This shaft joins a customer's servo motor to a gearbox pinion, in line, at 3,000 rpm and up to 2.4 N m. All distances run from the motor's face. The motor's plain 14 mm shaft reaches up to 34.5 mm in. A clamp ring with a 17 mm bore sits from 6.5 to 16.5 mm and squeezes whatever is inside it; a 2 mm pin in the ring reaches 1 mm inwards at 11.5 mm. Two 17 × 40 × 12 bearings sit from 19 to 43 mm, followed by an M17 × 1 locknut up to 48 mm. There the pinion begins; its 7.52 mm shank goes 10.5 mm back into the hub. Grease on the pinion's side mustn't reach the motor. Quantity: 800 a year.

Everything has to fit inside a 17 mm bearing bore round a 14 mm motor shaft, so the walls are thin and the steel is tempered 42CrMo4. At the thinnest, beside the bearing shoulder, 1.2 mm remains; 2.4 N m makes only about 6 MPa there.

Under the clamp ring four slots, 0.6 mm wide and 11 mm deep, leave fingers 1.5 mm thick that close on the shaft. Beyond them the socket opens to 14.2 mm, because the bearings' tight fit on the 17.002 mm journal squeezes it. A 2.3 mm hole in one finger takes the ring's pin, and a 22 mm collar stops the bearings.

The pinion's bore is 7.5 mm, so the shank presses in by 0.02 mm. It is blind: a 1 mm web between it and the socket holds back the grease. The hub is turned and ground, and slotted last, so that its wall is still whole for grinding.

The model, in FreeCAD:

```python
"""Input hub. The motor's face is at z = -39, and +Z runs towards the pinion."""

import math
import FreeCAD as App
import Part
from FreeCAD import Vector

Z_MOTOR = -39
EDGE = 0.3  # broken edges
LEAD = 0.5  # lead-in chamfers
SLIP = 0.02  # off the shaft of a sliding pilot
RELIEF_W, RELIEF = 0.8, 0.2  # grooves at ground shoulders
RUN_OUT_W, RUN_OUT = 1.5, 0.75  # groove at the inner end of the locknut's thread
Z_PINION = 9
SHANK_D = 7.5
JOURNAL_D = 17
BALL_W = 12
JOURNAL_FIT = 0.002
Z_REAR = -20
Z_FRONT = Z_REAR + BALL_W
Z_FRONT_END = Z_FRONT + BALL_W
SOCKET_D, Z_SOCKET = 14, Z_MOTOR + 35
Z_HUB = -32.5
COLLET_D = JOURNAL_D - SLIP
COLLAR_D = 22
HUB_SLOT_W, HUB_SLOT_ANGLE = 0.6, -24
HUB_SLOT_DEPTH = 11
SOCKET_RELIEF_D = 14.2  # behind the slots, where the bearings squeeze the socket
Z_HUB_THREAD = Z_FRONT_END + LEAD
SHANK_BORE_DEPTH = 12  # blind, so that no grease reaches the motor
RING_W = 10
RING_ANGLE = -4
RING_FLAT_ANGLE = 30
Z_CLAMP = Z_HUB + RING_W / 2
KEEPER_HOLE_D = 2.3  # in the finger
KEEPER_ANGLE = RING_ANGLE + RING_FLAT_ANGLE


def polar(r, angle):
    return (r * math.cos(math.radians(angle)), r * math.sin(math.radians(angle)))


socket, collet, collar, journal, thread, hole = SOCKET_D / 2, COLLET_D / 2, COLLAR_D / 2, (JOURNAL_D + JOURNAL_FIT) / 2, JOURNAL_D / 2, SHANK_D / 2
neck, run_out, stop, journal_end = thread - RELIEF, thread - RUN_OUT, Z_HUB + RING_W, Z_HUB_THREAD - RUN_OUT_W
relieved, grip_end, floor = SOCKET_RELIEF_D / 2, Z_HUB + HUB_SLOT_DEPTH, Z_PINION - SHANK_BORE_DEPTH

points = [(socket + EDGE, Z_HUB), (collet - EDGE, Z_HUB), (collet, Z_HUB + EDGE), (collet, stop),
          (collar - EDGE, stop), (collar, stop + EDGE), (collar, Z_REAR), (neck, Z_REAR), (neck, Z_REAR + RELIEF_W),
          (journal, Z_REAR + RELIEF_W), (journal, journal_end), (run_out, journal_end), (run_out, Z_HUB_THREAD), (thread, Z_HUB_THREAD),
          (thread, Z_PINION - LEAD), (thread - LEAD, Z_PINION), (hole + EDGE, Z_PINION), (hole, Z_PINION - EDGE),
          (hole, floor + RELIEF_W + LEAD), (hole + RELIEF / 2, floor + RELIEF_W), (hole + RELIEF / 2, floor), (0, floor),
          (0, Z_SOCKET), (relieved, Z_SOCKET), (relieved, grip_end + LEAD), (socket, grip_end), (socket, Z_HUB + EDGE)]
section = Part.Face(Part.makePolygon([Vector(r, 0, z) for r, z in points + points[:1]]))
hub = section.revolve(Vector(0, 0, 0), Vector(0, 0, 1), 360)

slots = Part.makeBox(2 * COLLAR_D, HUB_SLOT_W, HUB_SLOT_DEPTH, Vector(-COLLAR_D, -HUB_SLOT_W / 2, Z_HUB)).fuse(
    Part.makeBox(HUB_SLOT_W, 2 * COLLAR_D, HUB_SLOT_DEPTH, Vector(-HUB_SLOT_W / 2, -COLLAR_D, Z_HUB))).removeSplitter()
hub = hub.cut(slots)

keeper_hole = Part.makeCylinder(KEEPER_HOLE_D / 2, collet, Vector(0, 0, Z_CLAMP), Vector(*polar(1, KEEPER_ANGLE - HUB_SLOT_ANGLE), 0))
hub = hub.cut(keeper_hole).removeSplitter()

result = hub
Part.show(result)
```
